The hose swivel of a pool cleaner is held in its barrel by a cap that the owner turns off by hand. Measure from the barrel's end face, where it is 29 mm in radius, outward along the axis.

The end wall is 2.5 mm thick and has a hole of 24.35 mm radius with two opposite notches, 27.4 mm wide, to 26.7 mm. Inside, ribs 1.5 mm wide reach in to 25.3 mm radius, to stop the cap after 75° of turn. The cap must keep a plastic bush: its flange of 22.1 mm radius ends 2.4 mm outside the face, and its body beyond, about 21 mm in radius, passes through.

The hose is pulled with 150 N, and pushed sideways with 100 N at 69 mm from the face. Air from the barrel must get out past the cap. Sun and chlorinated water; 30,000 a year.

A bayonet suits a cap that comes off by hand, and ASA stands the sun. The ring is injection moulded along its axis, with two slides for the lugs.

A sleeve of 24.2 mm radius centres it in the barrel. Two lugs, 18.4 mm wide and 3.5 mm thick, pass the notches and turn behind the end wall. The 150 N pull shears them at 150 / 129 mm² = 1.2 MPa. With the side load, the cap tilts about its rim with 6.9 + 4.4 = 11.3 N·m: at most 390 N on one lug, or 6 MPa. The sleeve's bending there is to be tested.

Beside each lug, slits free a finger 5 mm wide and 1.3 mm thick. Its nose stands 0.45 mm into the rib's way, springs past it and clicks in behind, while the lug stops on the rib's other side.

A shoulder 2.5 mm outside the face keeps the bush's flange with 0.1 mm of play. Twenty-eight small openings lead the barrel's air into the slots outside, which also give fingers a grip.

The part in CadQuery (millimetres):

```python
"""Upper barrel ring."""

import math
import cadquery as cq

draft = 0.6
loose = 0.2
barrel_outline = (351, 33, 155)
slots, slot_wide, joint_chamfer = 28, 2.3, 0.4
upper_ring = (barrel_outline, 386, 407, 3.5, 23.3, 21.1)
cap_sleeve_r = 24.2
cap_sleeve_long = 9.5
cap_lug_r, cap_lug_y, cap_lug_z = 26.5, (-5.2, 13.2), (-6.5, -3)
finger_y, finger_thick, finger_slit = (-11.9, -6.9), 1.3, 1.7
detent_r = 25.3
detent_d = 3.2
detent_catch = 0.45
detent_angle = -20.5
cap_vent_r = (24.7, 26.3)
thrust_s = 376
washer_thick = 2
swivel_r = 22.1
spigot_flange = 7.5
spigot_s = thrust_s + washer_thick + 0.1
bush_s = spigot_s + spigot_flange + 0.3
bush_flange = 2.5
FAR = 900


def slope(degrees):
    return math.tan(math.radians(degrees))


def turned(points):
    """The solid of revolution about z of an outline in (r, z)."""
    return cq.Workplane("YZ").polyline(points).close().revolve(360, (0, 0, 0), (0, 1, 0))


def radius(outline, s):
    crown_s, crown_r, arc = outline
    return crown_r - arc + math.sqrt(arc ** 2 - (s - crown_s) ** 2)


def ring_radius(ring, z):
    return radius(ring[0], ring[1] + math.copysign(z, ring[2] - ring[1]))


def slab(x, y, z):
    """A box between three pairs of limits."""
    return cq.Workplane(origin=(x[0], y[0], z[0])).box(x[1] - x[0], y[1] - y[0], z[1] - z[0], centered=False)


def drum(r, z0, z1):
    return cq.Workplane(origin=(0, 0, z0)).circle(r).extrude(z1 - z0)


def turn_z(body, angle):
    return body.rotate((0, 0, 0), (0, 0, 1), angle)


def at_slots(tool):
    """A copy of the tool at every slot."""
    shape = tool.val()
    return cq.Workplane().polarArray(0, 180 / slots, 360, slots).eachpoint(lambda loc: shape.moved(loc))


def slotted_ring(ring):
    """A ring's outside, still solid."""
    long, start, floor = abs(ring[2] - ring[1]), ring[3], ring[4]
    outline = (
        cq.Sketch()
        .arc(*[(ring_radius(ring, z), z) for z in (0, long / 2, long)])
        .segment((0, long))
        .segment((0, 0))
        .close()
        .assemble()
        .vertices(">Y except <X")
        .fillet(1.2)
        .reset()
        .vertices(">X")
        .chamfer(joint_chamfer)
        .reset()
    )
    body = cq.Workplane("YZ").placeSketch(outline).revolve(360, (0, 0, 0), (0, 1, 0))
    half, open_half = slot_wide / 2, slot_wide / 2 + long * slope(draft)
    slot = (
        cq.Workplane(cq.Plane((floor, 0, start), (0, 1, 0), (1, 0, slope(draft))))
        .moveTo(-half, half)
        .threePointArc((0, 0), (half, half))
        .lineTo(open_half, long)
        .lineTo(-open_half, long)
        .close()
        .extrude(10)
    )
    return body.cut(at_slots(slot))


def cap_room():
    """The upper ring's hollow; its shoulder keeps the swivel's bush, whose gate stub has room below it."""
    long, bore, wide = upper_ring[2] - upper_ring[1], upper_ring[5], swivel_r + 2 * loose
    shoulder = bush_s + bush_flange + 0.1 - upper_ring[1]
    mouth = [(0, -cap_sleeve_long), (wide + 0.45, -cap_sleeve_long), (wide + 0.13, 0.5 - cap_sleeve_long), (wide, shoulder)]
    room = turned([*mouth, (bore + 0.2, shoulder), (bore, long), (0, long)])
    finger_room = drum(cap_sleeve_r - finger_thick, -cap_sleeve_long, 0).intersect(
        slab((0, FAR), (finger_y[0] - finger_slit, finger_y[1] + finger_slit), (-FAR, FAR))
    )
    for turn in (0, 180):  # the fingers are thinner than the sleeve
        room = room.union(turn_z(finger_room, turn))
    return room


def make_upper_barrel_ring():
    """Drawn as it goes in, with its lugs on x."""
    low = -cap_sleeve_long
    body = slotted_ring(upper_ring)

    # the barrel's air leaves through the slots
    vent_long, vent_wide = cap_vent_r[1] - cap_vent_r[0], slot_wide - 0.6
    vent_high = upper_ring[3] + slot_wide
    growth = 2 * vent_high * slope(draft)
    vent = (
        cq.Workplane(origin=(sum(cap_vent_r) / 2, 0, 0))
        .rect(vent_long, vent_wide)
        .workplane(offset=vent_high)
        .rect(vent_long + growth, vent_wide + growth)
        .loft()
    )
    body = body.cut(at_slots(vent))

    body = body.union(turned([(0, low), (cap_sleeve_r - 0.4, low), (cap_sleeve_r, low + 0.6), (cap_sleeve_r, 0), (0, 0)]))
    lug = drum(cap_lug_r, *cap_lug_z).intersect(slab((0, FAR), cap_lug_y, (-FAR, FAR)))
    nose = drum(detent_d / 2, low, cap_lug_z[0]).translate((detent_r + detent_catch - detent_d / 2, 0, 0))
    nose = turn_z(nose, detent_angle)
    slits = [slab((0, FAR), (y, y + finger_slit), (low, 0)) for y in (finger_y[0] - finger_slit, finger_y[1])]
    for turn in (0, 180):
        body = body.union(turn_z(lug, turn)).union(turn_z(nose, turn))
    for turn in (0, 180):
        for slit in slits:
            body = body.cut(turn_z(slit, turn))
    return body.cut(cap_room())


result = make_upper_barrel_ring()
```
